A chain tensioner on a mobile robot hangs from an upright steel post beside the body's side wall. The post needs bracing to that wall.

Datum: the post's centreline, on the face toward the wall.

- The post is 42 mm wide, 6 mm thick and 138.5 mm high, welded at top and bottom.
- The wall is parallel to it, 15.5 mm away, and flat over 133.5 mm of height.
- A sliding nut travels up and down behind the post and reaches 12 mm from the centreline on the side to be braced.
- When the robot pulls hard in one direction, the chain pushes the tensioner up with as much as 3.6 kN, 18 mm out from the post's mid-plane.
- Post and wall are mild steel and are coated after welding. The robot is built 60 times a year, with two braces in each.

The chain's push bends the post about its thin direction: 3.6 kN x 18 mm = 65 N m. A strip on edge between post and wall stiffens it in that direction.

I use 6 mm S235, laser-cut, since it welds to its neighbours and matches the post's thickness. The strip is 15.5 mm wide to fill the gap. It stands flush with the post's edge, from 21 to 15 mm off the centreline, so the sliding nut passes with 3 mm to spare.

Its 133.5 mm height covers the whole flat of the wall and stops short of the bends, so both long edges can be welded without notching the corners. Both welds go on the strip's outer face only, along the flush seam at the post: a fillet of more than 3 mm in the inner corner would stop the sliding nut. It needs no holes and no bends.

The part in build123d (millimetres):

```python
"""Post rib. Ties one edge of the idler post to the side wall.

x runs from the post's face to the wall, y up from mid-height, and z away from the post's centreline, from 15 mm off it.
"""

from build123d import *

SHEET, BEND_R = 2.5, 2.5
CORNER_R = BEND_R + SHEET
DECK_W = 430
DECK_Z = 296
DECK_PLAY = 2
TUB_W = DECK_W - 2 * (SHEET + DECK_PLAY)
CLEARANCE = 148
GASKET_GAP = 2
TOP_Z = DECK_Z - SHEET - GASKET_GAP
TUB_H = TOP_Z - CLEARANCE
WALL_S = TUB_W / 2
TOP_FLANGE = 24
DOUBLER_H = TUB_H - 2 * CORNER_R
POST_S = WALL_S - TOP_FLANGE
POST_T = 6

with BuildPart() as rib:
    Box(WALL_S - SHEET - POST_S - POST_T, DOUBLER_H, POST_T, align=(Align.MIN, Align.CENTER, Align.MIN))

result = rib.part
```
